This plate closes the underside of a spraying drone's front frame; 200 a year, outdoors and wet. Datum: frame centre, x right, y rearward, in mm. Two arm roots point inward at 45° from (±240, -300); 72 and 100 from there each has an 8 mm dowel on its line and M5 screws 10 to either side, and pulls outward with 3.3 kN. M6 bolts pass at (±182, -132), (±182, -188) for 20 mm side beams and at (±95, -325) for a cross beam. M4 screws hold an electronics box at (±70, -285) and (±70, -223), and a camera at (±20, -307). A pump bracket below needs M4 threads at (±45, -207). Two hose tees are glued to the underside at (±204, -217), each by a foot 12 × 20. Cable bundles pass at (±108, -262), 20 × 48. A tank with 16 mm corners fills |x| < 158 behind y = -183. A cover limits |x| to 224, y to -350 and |x| - y to 469.

The large forces lie in the plate's plane, so a flat 3 mm sheet of 6061-T6 does the work. The two dowels of each root share 3.3 kN: 1,650 / (8 × 3) = 69 MPa in bearing. Their holes are first cut as 7 mm pilots; once the root's screws are tight, plate and root are drilled and reamed together to 7.98 mm, so that both dowels sit tight and neither waits for the other to slip.

The outline is laser-cut, with its edges broken, and anodised against the wet. It spreads to ±212 mm round the roots and over the feet of the hose tees. Behind them, two 28 mm wide strips run back under the side beams to y = -120, where the pull passes into the beams. Between the strips the edge lies at y = -192, 9 mm clear of the tank; where it slants round the tank's corners the gap is only 3 mm.

The bracket's threads come from clinch nuts in drilled 5.4 mm seats, since a 3 mm plate gives M4 little thread. The cable windows are 24 × 52 mm with 6 mm corners, which leaves room for a rubber edge trim.

The model, in build123d:

```python
"""Lower front deck."""

from build123d import *

HINGE_X, HINGE_Z = 240, 615
HINGE_Y = 300
HEADINGS = (225, 315, 45, 135)  # arms 1 to 4: front left, front right, rear right, rear left
SIDES = ((-1, -1), (1, -1), (1, 1), (-1, 1))
CLEAR = {3: 3.4, 4: 4.5, 5: 5.5, 6: 6.6}
CLINCH = {4: (5.4, 7.9), 5: (6.4, 8.7)}  # seat and body of a self-clinching nut
ROOT_TOP_SCREWS = [(x, y) for x in (-72, -100) for y in (-5.5, 5.5)]
ROOT_LOW_SCREWS = [(x, y) for x in (-72, -100) for y in (-10, 10)]
DOWEL_D = 8
ROOT_TOP_DOWELS = [(-86, 0)]
ROOT_LOW_DOWELS = [(-72, 0), (-100, 0)]
DOWEL_PRESS = 0.02  # the dowels' holes are reamed under size, so that every dowel is tight
DOWEL_HOLE = DOWEL_D - DOWEL_PRESS
DECK_T = 3
FRONT_DECK = [(107, -345, 8), (212, -240, 4), (212, -206, 3), (196, -200, 4), (196, -120, 6), (168, -120, 6), (168, -168, 20), (144, -192, 20)]
BEAM_X = 182
BEAM_BOLTS_Y = (132, 188)
CROSS_Y = 325
CROSS_BOLT_X = 95
BATTERY_Y = 219
POST_X = 126
POST_Y = 47
POST_D = 18
POSTS = [(x, BATTERY_Y + y) for x in (-POST_X, POST_X) for y in (-POST_Y, POST_Y)]
BRACKET_SCREWS = [(x, -207) for x in (-45, 45)]
BOX_AT = (0, -247)
BOX_FEET = [(x, y) for x in (-70, 70) for y in (-38, 24)]
CAMERA_AT = (0, -307)
CAMERA_SCREW_X = 20
SIDE_WINDOW = (24, 52)
LOWER_WINDOWS_AT = [(-108, -262), (108, -262)]
WINDOW_R = 6
Z = Vector(0, 0, 1)
CUT = Mode.SUBTRACT


def outline(corners, inset=0):
    """A sketch through corners (x, y) or (x, y, radius)."""
    area = sum(a[0] * b[1] - a[1] * b[0] for a, b in zip(corners, [*corners[1:], corners[0]]))
    with BuildSketch() as sketch:
        Polygon(*[c[:2] for c in corners[::1 if area > 0 else -1]], align=None)
        for corner in corners:
            if len(corner) > 2:
                fillet(sketch.vertices().sort_by_distance((*corner[:2], 0))[0], corner[2])
        if inset:
            offset(amount=-inset)
    return sketch.sketch


def both_sides(half):
    """The corners of one side, and their mirror images."""
    return [*half, *[(-c[0], *c[1:]) for c in half[::-1]]]


CORNERS = [Pos(sx * HINGE_X, sy * HINGE_Y, HINGE_Z) * Rot(0, 0, heading) for (sx, sy), heading in zip(SIDES, HEADINGS)]


def spot(place, x=0, y=0, z=0):
    return (place * Pos(x, y, z)).position


def plan_of(place, points):
    return [tuple(spot(place, *p))[:2] for p in points]


def deck_holes(end, upper):
    """(x, y, diameter) of the holes that both decks of one end of the frame need; end is -1 in front."""
    roots = [p for corner in (CORNERS[:2] if end < 0 else CORNERS[2:]) for p in plan_of(corner, ROOT_TOP_SCREWS if upper else ROOT_LOW_SCREWS)]
    bolts = [(side * BEAM_X, end * y) for side in (-1, 1) for y in BEAM_BOLTS_Y] + [(side * CROSS_BOLT_X, end * CROSS_Y) for side in (-1, 1)]
    return [(*p, CLEAR[5]) for p in roots + (POSTS if end > 0 else [])] + [(*p, CLEAR[6]) for p in bolts]


def deck_dowels(end, upper):
    return [(*p, DOWEL_HOLE) for corner in (CORNERS[:2] if end < 0 else CORNERS[2:]) for p in plan_of(corner, ROOT_TOP_DOWELS if upper else ROOT_LOW_DOWELS)]


def shifted(at, places):
    return [(at[0] + x, at[1] + y) for x, y in places]


LOWER_FRONT_SEATS = [(*p, CLINCH[4][0]) for p in BRACKET_SCREWS] + deck_dowels(-1, False)


def deck_plan(corners, holes, windows=(), tongues=()):
    with BuildSketch() as plan:
        add(outline(both_sides(corners)))
        if tongues:
            with Locations(tongues):
                Circle(POST_D / 2 - 1)
        for x, y, d in holes:
            with Locations((x, y)):
                Circle(d / 2, mode=CUT)
        for x, y, w, h in windows:
            with Locations((x, y)):
                RectangleRounded(w, h, WINDOW_R, mode=CUT)
    return plan.sketch


def lower_front_plan():
    holes = [(*p, CLEAR[4]) for p in shifted(BOX_AT, BOX_FEET)] + [(side * CAMERA_SCREW_X, CAMERA_AT[1], CLEAR[4]) for side in (-1, 1)]
    return deck_plan(FRONT_DECK, deck_holes(-1, False) + holes + LOWER_FRONT_SEATS, [(*p, *SIDE_WINDOW) for p in LOWER_WINDOWS_AT])


plan = lower_front_plan()

with BuildPart() as piece:
    extrude(plan, amount=DECK_T, dir=Z)

result = piece.part
```
